Two opposite suction ports, 1.8 mm wide, must open while an ejector's second stage draws air and shut when the vacuum outside them gets deeper than the vacuum inside, up to 84 kPa across the port; this valve does that from inside the bore and also seals the two stages from each other. Measured from the shoulder of the nozzle that carries it, the ports' centres lie at 4.5 mm, the bore round it is 3.8 mm and narrows to 3.7 mm at 7 mm, and the nozzle's tube has a 2.3 mm groove from 0 to 1.2 mm, a 2.7 mm ridge, then 2.4 mm, tapering from 3.5 mm on to 2.3 mm near its tip at 6.5 mm. The shoulder has two notches at 90 degrees to the ports, 1.4 mm wide at the mouth, 0.8 mm at the floor and 0.7 mm deep; 3,000 valves are needed a year.

One TPE moulding can be seal and hinge at once. Its sleeve is 3.8 mm outside, the size of the bore, so the flaps lie against the ports as moulded and nothing tips them off.

A bead inside the sleeve has a 2 mm bore and sits in the 2.3 mm groove. Its 0.9 mm of rubber is squeezed by 0.15 mm, or 17 %, and seals the stages from each other.

Each flap is 2.6 mm wide and ends 6.2 mm from the shoulder, so it covers the port by 0.4 mm at the sides and by 0.45 mm before the bevel of its tip. It thins from 0.5 to 0.3 mm, which leaves about 0.4 mm of lift before it rests on the tube. Round, bevelled tips ride into the bore without catching.

Two wedges, 1.2 mm wide at the root, drop into the notches and keep the flaps over their ports.

CAD program (build123d, mm):

```python
"""Flap valve. The nozzle's shoulder lies at z = 15, and distances from it run toward lower z, where the flaps point."""

from build123d import *

CARTRIDGE_D = 5
VALVE_ROOM_D = 3.8
TAPER_FROM = 11.5  # from here on, tube and flaps grow thinner and make room for the lift
SECOND_PLUG_Z = 15
VALVE_RING_T, BEAD_BORE, BEAD_Z, BEAD_W, BEAD_CREST = 0.5, 2, 14.4, 0.5, 0.2
FLAP_ROOT, FLAP_TIP, FLAP_W, FLAP_TIP_T = 13.6, 8.8, 2.6, 0.3
FLAP_CORNER, FLAP_LEAD, FLAP_LEAD_L = 0.8, 0.1, 0.35  # round, bevelled tips ride into the bore and over the ports
KEY_W = 1.2
KEY_TIP_W = 0.6
KEY_H = 0.6


def half_section(outline):
    """The sketch that a round piece is revolved from: corners (diameter, z), or (diameter, z, radius) where rounded."""
    with BuildSketch(Plane.XZ) as section:
        corners = [(p[0] / 2, p[1]) for p in outline]
        area = sum(a[0] * b[1] - b[0] * a[1] for a, b in zip(corners, corners[1:] + corners[:1]))
        Polygon(*(corners if area > 0 else corners[::-1]), align=None)
        for d, z, radius in (p for p in outline if len(p) == 3):
            fillet(section.vertices().sort_by_distance((d / 2, z, 0))[0], radius)
    return section.sketch


def both_sides(plane, outline):
    """A sketch on that upright plane, from one half of its outline: corners (width, z) from one end to the other."""
    with BuildSketch(plane) as section:
        corners = [(w / 2, z) for w, z in sorted(outline, key=lambda corner: corner[1])]
        Polygon(*corners, *((-u, z) for u, z in reversed(corners)), align=None)
    return section.sketch


def wedge(play=0):
    """Outline of the valve's keys, or of their notches."""
    return both_sides(Plane.YZ, [(KEY_W + 2 * play, SECOND_PLUG_Z), (KEY_TIP_W + 2 * play, SECOND_PLUG_Z + KEY_H + play)])


def valve_inside():
    """From the back of the ring, over the bead, to where the flaps taper."""
    bore = VALVE_ROOM_D - 2 * VALVE_RING_T
    return [(bore, SECOND_PLUG_Z), (bore, BEAD_Z + BEAD_W / 2), (BEAD_BORE, BEAD_Z + BEAD_CREST / 2), (BEAD_BORE, BEAD_Z - BEAD_CREST / 2),
            (bore, BEAD_Z - BEAD_W / 2), (bore, TAPER_FROM)]


bore, keys = VALVE_ROOM_D - 2 * VALVE_RING_T, wedge()
sleeve = half_section([
    (bore, SECOND_PLUG_Z + KEY_H), *valve_inside()[1:], (VALVE_ROOM_D - 2 * FLAP_TIP_T, FLAP_TIP),
    (VALVE_ROOM_D - 2 * FLAP_LEAD, FLAP_TIP), (VALVE_ROOM_D, FLAP_TIP + FLAP_LEAD_L), (VALVE_ROOM_D, SECOND_PLUG_Z + KEY_H)])
with BuildPart() as valve:
    with BuildSketch(Plane.XZ) as flaps:  # two flaps, each over a second port; the tapering bore bends them in a little
        with Locations((0, FLAP_TIP)):
            Rectangle(FLAP_W, FLAP_ROOT - FLAP_TIP, align=(Align.CENTER, Align.MIN))
        fillet(flaps.vertices().group_by(Axis.Y)[0], FLAP_CORNER)
        with Locations((0, FLAP_ROOT)):
            Rectangle(CARTRIDGE_D, SECOND_PLUG_Z - FLAP_ROOT, align=(Align.CENTER, Align.MIN))
    extrude(amount=CARTRIDGE_D / 2, both=True)
    extrude(keys, CARTRIDGE_D / 2, both=True)
    revolve(sleeve, mode=Mode.INTERSECT)

result = valve.part
```
